Between two QSFP ports of a switch's cage, 0.35 mm is free for a wall that must latch the module on either side, each pulling with up to 62.5 N. With y from the cage's front face and z from its floor's underside, the wall fits between a 0.25 floor and a 0.25 roof whose top is at z 9.4, and in front of a rear wall whose outer face is at y 55.25; it may pass through the roof at y 5.5, 27.5 and 47.1 (2, 3 and 4 long), the floor, which ends at y 39.2, at y 12, 21 and 30 (2 long) and at y 7.4, 16.4, 25.4 and 34.4 (3 long), and the rear wall at z 0.25 to 2.25. Plated holes of 1.05 lie under it at y 7.4, 16.4, 25.4, 34.4 and 45.6, in a board at z -0.35, where no opening over 3.5 may remain behind y 39; the modules' shoulders come to y 12.85, z 2.2 to 4.7, and 100,000 walls are made a year.

Both modules latch at the same height, so two flaps must share one band 2.5 high in one sheet. Each gets 1.125 at its tip and widens towards its root.

Under a pull each flap is a strut 6.65 long. In hard nickel silver 0.3 thick it buckles at 9.87 x 135,000 x 0.00253 / 6.65² = 76 N, against 62.5 N. At 0.25 it would give way at 44 N. So 0.3 it is, which still fits the 0.35 available.

The wall is stamped with seven straight tabs. They pass through roof, floor and rear wall and are folded over there, which ties the cage together without welding. Along roof and floor they fold to alternate sides.

Five pins, 1.15 wide with open eyes, press into the board. Behind the floor, three feet at y 41.5, 49.8 and 53.1 break the gap beneath the wall into openings of under 3.

The part in FreeCAD (millimetres):

```python
"""Divider. The wall between the ports, drawn with its tabs folded over. As stamped, they stand straight."""

import FreeCAD as App
import Part
from FreeCAD import Vector

PORT_H = 8.9
SIDES = (-1, 1)
T, R = 0.25, 0.25  # cage sheet and its inside bend radius
DIVIDER_T = 0.3  # heavier strip, so that its narrow flaps don't buckle under a pull on the module
ROOF_Z = PORT_H + 2 * T
FRONT_Y, REAR_Y = 0.75, 55.25
PLAY, CORNER = 0.05, 0.15  # round a tab in its slot; punched corners
FLAP_ROOT_Y, FLAP_TIP_Y, FLAP_SLIT = 6.2, 12.85, 0.25
FLAP_IN = 0.7  # bites 0.5 on a centred module and 0.3 on one at the far wall; 460 MPa when flush, since the wall round its root gives too
LATCH_Z, LATCH_H = 3.45, 2.5  # the band in which every flap meets the module's pocket and release ramp
FLAP_ROOT_H, FLAP_WAIST_Y, DIVIDER_BEND_Y = 2, 9.4, 6.5  # the divider's two flaps each take half of the band, and are bent close to their roots
DIVIDER_FLAPS = {s: (LATCH_Z + s * FLAP_SLIT / 2, LATCH_Z + s * FLAP_ROOT_H, LATCH_Z + s * LATCH_H / 2) for s in SIDES}
PIN_Y = (7.4, 16.4, 25.4, 34.4, 45.6)
STANDOFF, TAIL, SHOULDER_W = DIVIDER_T + PLAY, 2.2, 3  # the tabs folded under the floor clear the board
PIN_W, PIN_L, EYE_W, EYE_L = 1.15, 2.6, 0.55, 1.6  # the eye runs on past all that is wider than the hole
DIVIDER_FOOT_Y = (41.5, 49.8, 53.1)
FOOT_W = 1.2
ROOF_TABS = ((5.5, 2, 1), (27.5, 3, -1), (47.1, 4, 1))
FLOOR_TABS = ((12, 2, -1), (21, 2, 1), (30, 2, -1))
FOLD_L, FOLD_R, REAR_TAB_H = 1.1, 0.25, 2


def edges_along_x(shape):
    """The straight edges that run through the sheet."""
    return [e for e in shape.Edges if abs(e.tangentAt(e.FirstParameter).x) > 0.9]


def plate(y, z, width, height, radius):
    """A piece of the wall with rounded corners, from its low front corner."""
    box = Part.makeBox(DIVIDER_T, width, height, Vector(-DIVIDER_T / 2, y, z))
    return box.makeFillet(radius, edges_along_x(box))


def strip(points, thickness, radius):
    """Section of a bent strip, from the three points of its middle line and its inside radius."""
    start, bend, end = points
    before, after = (bend - start).normalize(), (end - bend).normalize()
    cos, sin = before.dot(after), before.cross(after).Length
    # from the middle line to the inside of the bend
    at_start = (after - before * cos).normalize()
    at_bend = (after - before).normalize()
    at_end = (after * cos - before).normalize()
    centre = bend + (after - before) * ((radius + thickness / 2) / sin)
    half, outer = thickness / 2, radius + thickness
    inside = [centre - d * radius for d in (at_start, at_bend, at_end)]
    outside = [centre - d * outer for d in (at_end, at_bend, at_start)]
    edges = [
        Part.LineSegment(start + at_start * half, inside[0]),
        Part.Arc(*inside),
        Part.LineSegment(inside[2], end + at_end * half),
        Part.LineSegment(end + at_end * half, end - at_end * half),
        Part.LineSegment(end - at_end * half, outside[0]),
        Part.Arc(*outside),
        Part.LineSegment(outside[2], start - at_start * half),
        Part.LineSegment(start - at_start * half, start + at_start * half),
    ]
    return Part.Face(Part.Wire([e.toShape() for e in edges]))


def upright_ellipse(centre, width, length):
    """An elliptical face in the middle plane of the wall."""
    curve = Part.Ellipse(centre + Vector(0, 0, length / 2), centre + Vector(0, width / 2, 0), centre)
    return Part.Face(Part.Wire([curve.toShape()]))


def board_pins(places, feet):
    """Eye-of-needle pins with their shoulders, and plain feet, under a wall's edge."""
    shoulders = [plate(u - SHOULDER_W / 2, -STANDOFF, SHOULDER_W, 1, R) for u in places]
    pins = []
    for u in places:
        centre = Vector(0, u, PIN_L / 2 - TAIL - STANDOFF)
        pin = upright_ellipse(centre, PIN_W, PIN_L)
        eye = upright_ellipse(centre, EYE_W, EYE_L)
        for s in SIDES:
            half = Vector(s * DIVIDER_T / 2, 0, 0)
            pins.append(pin.extrude(half).cut(eye.extrude(half)))
    plain = [plate(u - FOOT_W / 2, -STANDOFF, FOOT_W, FOOT_W, CORNER) for u in feet]
    return shoulders + pins + plain


def flap_window():
    """The opening that the flaps stand in, to one thickness past their tips. The slits beside their roots end round."""
    start = FLAP_ROOT_Y + FLAP_SLIT / 2
    beside = FLAP_ROOT_H + FLAP_SLIT / 2
    slit_ends = [
        Part.makeCylinder(FLAP_SLIT / 2, 2, Vector(-1, start, LATCH_Z + z), Vector(1, 0, 0))
        for z in (-beside, 0, beside)
    ]
    height = 2 * (FLAP_ROOT_H + FLAP_SLIT)
    window = Part.makeBox(2, FLAP_TIP_Y + DIVIDER_T - start, height, Vector(-1, start, LATCH_Z - height / 2))
    window = window.makeFillet(CORNER, [e for e in edges_along_x(window) if e.CenterOfMass.y > FLAP_TIP_Y])
    return window.multiFuse(slit_ends)


def flap(way, edge, root, tip):
    """A latch flap in the wall, pointing rearward and into the port."""
    start, end = FLAP_ROOT_Y - 1, FLAP_TIP_Y + PLAY
    middle = [Vector(0, start, 0), Vector(0, DIVIDER_BEND_Y, 0), Vector(way * FLAP_IN, FLAP_TIP_Y, 0)]
    section = strip(middle, DIVIDER_T, 2 * R)
    corners = [
        (start, edge), (end, edge), (end, tip), (FLAP_WAIST_Y, tip),
        (DIVIDER_BEND_Y + FLAP_SLIT, root), (start, root), (start, edge),
    ]
    outline = Part.Face(Part.makePolygon([Vector(-1, y, z) for y, z in corners])).extrude(Vector(2, 0, 0))
    return section.extrude(Vector(0, 0, ROOF_Z)).common(outline)


divider = (
    plate(FRONT_Y, T, REAR_Y - T - PLAY - FRONT_Y, PORT_H, R)
    .multiFuse(board_pins(PIN_Y, DIVIDER_FOOT_Y))
    .cut(flap_window())
)
for s in SIDES:
    divider = divider.fuse(flap(s, *DIVIDER_FLAPS[s]))

# each tab: where it starts on the face that it is folded over, the way outward from that face, its length, its side
tabs = (
    [(Vector(0, y - length / 2, ROOF_Z), Vector(0, 0, 1), Vector(0, length, 0), side) for y, length, side in ROOF_TABS]
    + [(Vector(0, y - length / 2, 0), Vector(0, 0, -1), Vector(0, length, 0), side) for y, length, side in FLOOR_TABS]
    + [(Vector(0, REAR_Y, T), Vector(0, 1, 0), Vector(0, 0, REAR_TAB_H), 1)]
)
for origin, outward, length, side in tabs:
    bend = origin + outward * (DIVIDER_T / 2)
    section = strip([origin - outward, bend, bend + Vector(side * FOLD_L, 0, 0)], DIVIDER_T, FOLD_R)
    divider = divider.fuse(section.extrude(length))

result = divider.removeSplitter()
Part.show(result)
```
